- Stops a lithium pouch cell from rattling in a small drone, without pressing it hard.
- The cell is 27.5 x 20 mm, of which the flat face takes 24.5 x 20 mm and a thinner protection board at one end the rest, and weighs 8.5 g. It lies 1.0 mm below a flat plastic tray.
- Pouch cells swell with age, so the gap must be able to close further.
- Datum: centre of the tray's underside. The plain area reaches 8.0 mm to each side in x and 7.0 mm in y. Beyond it are air openings that must stay clear.
- The cell is taken out and put back at every charge; the cushion has to stay behind on the tray.
- 200,000 a year.

A soft foam pad fills the gap and still gives way when the cell swells. At 1.5 mm thick it is squeezed by a third in the 1.0 mm gap, enough to keep the cell still, and the rest is room for swelling.

The outline is 14 x 12 mm. That leaves 1 mm to the air openings on every side, which covers hand placing. The corners have a 1 mm radius, so they are less likely to peel as the cell is put in from below and taken out.

It is die cut from polyurethane sheet with adhesive on one side only: it sticks to the tray and lets go of the cell.

The part in CadQuery (millimetres):

```python
"""Cell cushion. Keeps the cell from rattling, and off the tray's edges.

Drawn unsqueezed, with z = 0 on the cell's side. The top, at z = 1.5, sticks to the tray, and its centre lies on the datum.
"""

import cadquery as cq

CUSHION_T = 1.5  # foam over the cell, squeezed by a third; the rest is room to swell
TAPE_L = 14
TAPE_W = 12
TAPE_CORNER_R = 1

cushion = (
    cq.Workplane("XY")
    .rect(TAPE_L, TAPE_W)
    .extrude(CUSHION_T)
    .edges("|Z")
    .fillet(TAPE_CORNER_R)
)

result = cushion
```
